If the control fails, a robot's upper arm runs into an end stop at full speed. Design the piece that takes the blow; it is thrown away afterwards.

A flat dog on the arm meets it 192 mm from the joint's axis. The dog is left as cast, and its draft tilts it 1.5° along that axis. Behind it is a flat iron face, 52 mm radially by 56 mm along the axis. The dog covers at least 21 mm to every side of the contact's centre. I can set the iron face for a piece up to 40 mm long.

It must absorb 3.75 kJ within 15 mm, because the arm then meets another part. Dog and face stand 370 kN. Leaning on it slowly with the drive's rated 4,900 N m must leave no mark. It must stay put upside down and be changed with one hand tool. 200 a year.

3.75 kJ within 15 mm needs a mean force of at least 250 kN, and the ceiling is 370. A spring would throw the arm back, so I let soft steel fold.

The piece is a cup, 40 mm outside, with a 5 mm wall and 36 mm long. Its ring area is π x 35 x 5 = 550 mm², so it first yields at 550 x 215 = 118 kN, since S235 bar over 40 mm thick is good for only 215 MPa. The slow push is 4,900 / 0.192 = 26 kN, which leaves no mark if the whole ring carries it: 26,000 / 550 = 47 MPa. With an iron face that doesn't follow the dog's draft, there is a gap of 40 x tan 1.5° = 1 mm across the piece, so the push lands on one edge and dents it. The dog stays as cast, so I ask the designer of the iron face to tilt that face about the screw hole by the same 1.5°, parallel to the dog. That is 1.5 mm over its 56 mm, and the thread goes in square to it. Until the face is tilted, the slow push leaves a mark. A slanted end on the cup would close the gap too, but fitted the wrong way round it would double it. I estimate a folding force of about 285 kN, which stops the arm in 13 mm; samples must be crushed to prove it.

A 4 mm floor with a 6.6 mm hole takes one M6 screw from the open end. Its head ends 10 mm from the iron face, clear of the folding.

It is turned from normalised S235 bar. Cold-drawn bar would be too hard to fold. The ends are left square, so the wall loads evenly once the iron face is tilted, whichever way the cup is turned.

CAD program (CadQuery, mm):

```python
"""Shoulder stopper."""

import cadquery as cq

CLEARANCE = {3: 3.4, 4: 4.5, 5: 5.5, 6: 6.6, 8: 9, 10: 11, 12: 13.5, 16: 17.5, 20: 22}
d, wall, length, floor = 40, 5, 36, 4
size = 6

# square ends, for an iron face tilted parallel to the dog
result = (
    cq.Workplane("XY")
    .circle(d / 2)
    .extrude(length)
    .faces(">Z")
    .workplane()
    .hole(d - 2 * wall, length - floor)
    .hole(CLEARANCE[size])
)
```
